Outside each leg of a sewer crawler, the drive's input shaft ends in a bearing that needs a seat and a lid. Datum: the shaft's axis on the leg's outer face; (rearward, up), and outward from that face, in mm.

- Bearing: 12 × 24 × 6, starting at the face. The shaft's end stands 6.5 out.
- It carries about 210 N across the shaft, from a gear inside the leg.
- Two 3 mm dowels stand 4.75 out of the leg at (−27, 0) and (25.5, 10), and fix the position.
- M3 threads in the leg at (22, 17), (−27, −18), (56, −40) and (7, −76).
- An O-ring, 26 mm inside and 31 outside, lies round the shaft and needs a flat face over it.
- Sewage, 5 m deep, and scrapes along pipe walls.
- One for the left leg of each crawler, 150 a year.

The bearing sets the thickness. Its seat takes 6 mm, a relief 19 mm round goes 2 mm deeper to clear the turning shaft end by 1.5, and 3 mm of wall remains: a plate of 11. A raised rib adds 3 mm over the bearing, where the wall is thinnest and a scrape would hit first.

The seat is bored to 23.99 for a close fit. Its mouth, with the lead-in, is under 25 mm wide, so the O-ring still has its full flat. Two reamed holes, 3.02 mm and 6 deep, slip over the dowels and put the seat on the shaft's axis, so the screws only clamp.

I mill it from 6061-T6 plate: rib and lobed outline first, then the seat from behind in soft jaws. The four screw heads sink 3.5 mm, and the outer edges are chamfered.

The model, in CadQuery:

```python
"""Left lobed cover.

x runs rearward, y up and z outward. The shaft's axis meets the leg's outer face at (-30, 155, 128).
"""

import math
import cadquery as cq

AXLE_Y = -30
AXLE_RISE = 155
CLEAR = {1.6: 1.8, 2: 2.2, 2.5: 2.7, 3: 3.4, 4: 4.5, 5: 5.5, 6: 6.6}
CAP_HEAD = {1.6: 3, 2: 3.8, 2.5: 4.5, 3: 5.5, 4: 7, 5: 8.5, 6: 10}
LEAD_IN = 0.4  # at the mouth of the bearing seat
JOURNAL_SEAT_D = 23.99
OUTER_T = 2
LEG_OUT = 126
LEG_OUTSIDE = LEG_OUT + OUTER_T
LOBED_X = 139
APEX = (AXLE_Y, AXLE_RISE)
LOBED_SCREWS = [(-8, 172), (-57, 137), (26, 115), (-23, 79)]
APEX_DOWELS = [(-57, 155), (-4.5, 165)]  # they stand out of the leg, into this cover
FREE = 0.02
LOBED_OUTLINE = [(-62, 187, 29), (-62, 148, 10), (-65, 131, 7), (-47, 124, 10), (-34, 98, 25), (-33, 84, 10), (-25, 71, 6), (-14, 71, 8), (22, 62, 26),
                 (30, 104, 12), (33, 120, 7), (18, 129, 10), (1, 156, 25), (0, 178, 7), (-13, 180, 6), (-21, 187, 14)]
RIB_OUTLINE = [(-46, 171, 15.5), (-46, 143, 13), (-31, 137, 6), (-14, 107, 8), (-16, 80, 12), (12, 80, 13), (12, 108, 10), (0, 114, 6), (-15, 143, 8), (-14, 171, 15)]


def outline(z, points):
    """A closed profile at height z through corners (u, v, radius)."""
    arcs = []
    for before, here, after in zip(points[-1:] + points[:-1], points, points[1:] + points[:1]):
        at, size = cq.Vector(*here[:2]), here[2]
        back = (cq.Vector(*before[:2]) - at).normalized()
        on = (cq.Vector(*after[:2]) - at).normalized()
        half = back.getAngle(on) / 2
        leg = size / math.tan(half)
        crown = at + (back + on).normalized() * (size / math.sin(half) - size)
        arcs.append((at + back * leg, crown, at + on * leg))
    last = arcs[-1][2]
    profile = cq.Workplane("XY", origin=(0, 0, z)).moveTo(last.x, last.y)
    for start, crown, end in arcs:
        if (start - last).Length > 1e-6:
            profile = profile.lineTo(start.x, start.y)
        profile = profile.threePointArc((crown.x, crown.y), (end.x, end.y))
        last = end
    return profile.close()


def seat_bore(point, d, depth, lead=LEAD_IN):
    """A cutter that enters the leg side of the cover at point, with a lead-in at its mouth."""
    return (
        cq.Workplane("XZ")
        .polyline([(0, 0), (d / 2 + lead, 0), (d / 2, lead), (d / 2, depth), (0, depth)])
        .close()
        .revolve(360, (0, 0, 0), (0, 1, 0))
        .translate((*point, LEG_OUTSIDE))
    )


rib = outline(LOBED_X, RIB_OUTLINE).extrude(3).edges(">Z").chamfer(1.5)

cover = (
    outline(LEG_OUTSIDE, LOBED_OUTLINE)
    .extrude(LOBED_X - LEG_OUTSIDE)
    .edges(">Z")
    .chamfer(1.2)
    .union(rib)
)

cover = cover.cut(seat_bore(APEX, JOURNAL_SEAT_D, 6))  # 6901 bearing
cover = cover.cut(cq.Workplane("XY", origin=(*APEX, LEG_OUTSIDE)).circle(19 / 2).extrude(8))
for dowel in APEX_DOWELS:
    cover = cover.cut(seat_bore(dowel, 3 + FREE, 6, 0.3))

cover = (
    cover.copyWorkplane(cq.Workplane("XY", origin=(0, 0, LOBED_X)))
    .pushPoints(LOBED_SCREWS)
    .cboreHole(CLEAR[3], CAP_HEAD[3] + 0.5, 3.5, LOBED_X - LEG_OUTSIDE)
)

result = cover
```
